- Holds six bristle bundles of a side brush under a floor robot. The user changes it with a screwdriver.
- Heights are from the floor, on the spindle's axis.
- Spindle, from above: 5.3 mm round with flats 4.2 mm apart, from a 5.4 mm shoulder at 11.15 down to its end at 6. It has a pilot hole for a 2 mm screw with a head 3.8 x 1.7 mm.
- The hub turns in a recess 42 mm across, with its roof at 13.
- Bundles: nylon, 2.4 mm thick at the root, 51 mm long when folded on a steel anchor that bites into its hole. The tips must sweep a radius of 60 mm and press on the floor.
- 125 rpm; the drive slips at 7 mN·m.
- Hair, grit, damp, knocks against skirtings.
- 400,000 a year.

Reach and floor pressure set the tuft holes. A 51 mm bundle reaches 60 mm if it is rooted at a radius of 9 mm. Starting 5.65 mm up and drooping 9°, it would fall 8 mm, so the floor bends the tips up by over 2 mm and they stay pressed.

PP is tough against knocks and lets the steel anchors bite without cracking. The hub is an injection-moulded bowl, 33 mm across with a 1.4 mm wall, and rounded below so that it rides over grit. Six solid lugs inside give the anchors depth. The slanting holes would need six slides, so they are drilled after moulding.

A central socket, 4.4 mm across its flats, takes the torque and leaves 0.1 mm a side for fitting by hand. The screw bears on a 1.4 mm floor, and its head lies in a recess about 0.5 mm inside the hub's face. That face runs 2.4 mm above the floor.

The part in CadQuery (millimetres):

```python
"""Brush hub."""

import math
import cadquery as cq

DRAFT = 0.6
CLEAR = 2.3
TUFTS = 6
TUFT_DROOP = 9
TUFT_ROOT = 9
TUFT_D = 2.4
Z_TUFT = 5.65
HUB_R = 16.5
HUB_RING_R = 9.3
Z_HUB = (2.4, 11)
Z_HUB_SEAT = 6
SPINDLE_D, SPINDLE_FLATS = 6, 4.2


def lean(height, angle=DRAFT):
    return abs(height) * math.tan(math.radians(angle))


def turned(*outline):
    """An outline of (r, z) turned about z."""
    return cq.Workplane("XZ").polyline(outline).close().revolve(360, (0, 0), (0, 1))


def post(d, z0, z1, angle=DRAFT):
    """A post or core pin, d across at z0 and narrowing toward z1."""
    return turned((0, z0), (d / 2, z0), (d / 2 - lean(z1 - z0, angle), z1), (0, z1))


def rod(d, z0, z1):
    return cq.Workplane("XY", origin=(0, 0, z0)).circle(d / 2).extrude(z1 - z0)


def spindle_flats(grow, z0, z1):
    """The flatted bore, narrowing downward from z0 to z1."""
    flats = (
        cq.Workplane(cq.Plane((0, 0, z0), (1, 0, 0), (0, 0, -1)))
        .rect(SPINDLE_D, SPINDLE_FLATS + 2 * grow)
        .extrude(z0 - z1, taper=0.5)
    )
    return flats.intersect(post(SPINDLE_D - 0.7 + 2 * grow, z0, z1, 0.5))


def hub_bowl(inset):
    bottom, knee = Z_HUB[0] + inset, Z_HUB[0] + 6.2
    return (
        cq.Workplane("XZ")
        .moveTo(0, bottom)
        .lineTo(HUB_R - 6.4, bottom)
        .radiusArc((HUB_R - 0.1 - inset, knee), -(6.4 - inset))
        .lineTo(HUB_R - inset, Z_HUB[1])
        .lineTo(0, Z_HUB[1])
        .close()
        .revolve(360, (0, 0), (0, 1))
    )


def hub_blank():
    """The hub as moulded, before the tuft holes are drilled."""
    x0, x1 = TUFT_ROOT - 1.6, HUB_R + 1
    lugs = (
        cq.Workplane("XY", origin=(0, 0, Z_HUB[0]))
        .polarArray((x0 + x1) / 2, 0, 360, TUFTS)
        .rect(x1 - x0, TUFT_D + 2)
        .extrude(Z_TUFT + 2.3 - Z_HUB[0], taper=DRAFT)
        .intersect(hub_bowl(0.7))
    )
    return (
        hub_bowl(0)
        .cut(hub_bowl(1.4))
        .union(lugs)
        .union(post(SPINDLE_D + 2.4, Z_HUB[0] + 1, Z_HUB[1]))
        .cut(spindle_flats(0.1, Z_HUB[1], Z_HUB_SEAT))
        .cut(rod(CLEAR, 0, Z_HUB_SEAT))
        .cut(rod(4.4, 0, Z_HUB_SEAT - 1.4))
        .cut(turned((HUB_RING_R - 0.5, Z_HUB[0]), (HUB_RING_R + 0.5, Z_HUB[0]), (HUB_RING_R, Z_HUB[0] + 0.3)))  # the ring round its flat face
    )


hub = hub_blank()

# Each tuft's hole runs outward and down from its root in the hub
tuft = (
    turned((0, -0.72), (TUFT_D / 2, 0), (TUFT_D / 2, 12), (0, 12))
    .rotate((0, 0, 0), (0, 1, 0), 90 + TUFT_DROOP)
    .translate((TUFT_ROOT, 0, Z_TUFT))
)
for k in range(TUFTS):
    hub = hub.cut(tuft.rotate((0, 0, 0), (0, 0, 1), 360 * k / TUFTS))

result = hub
```
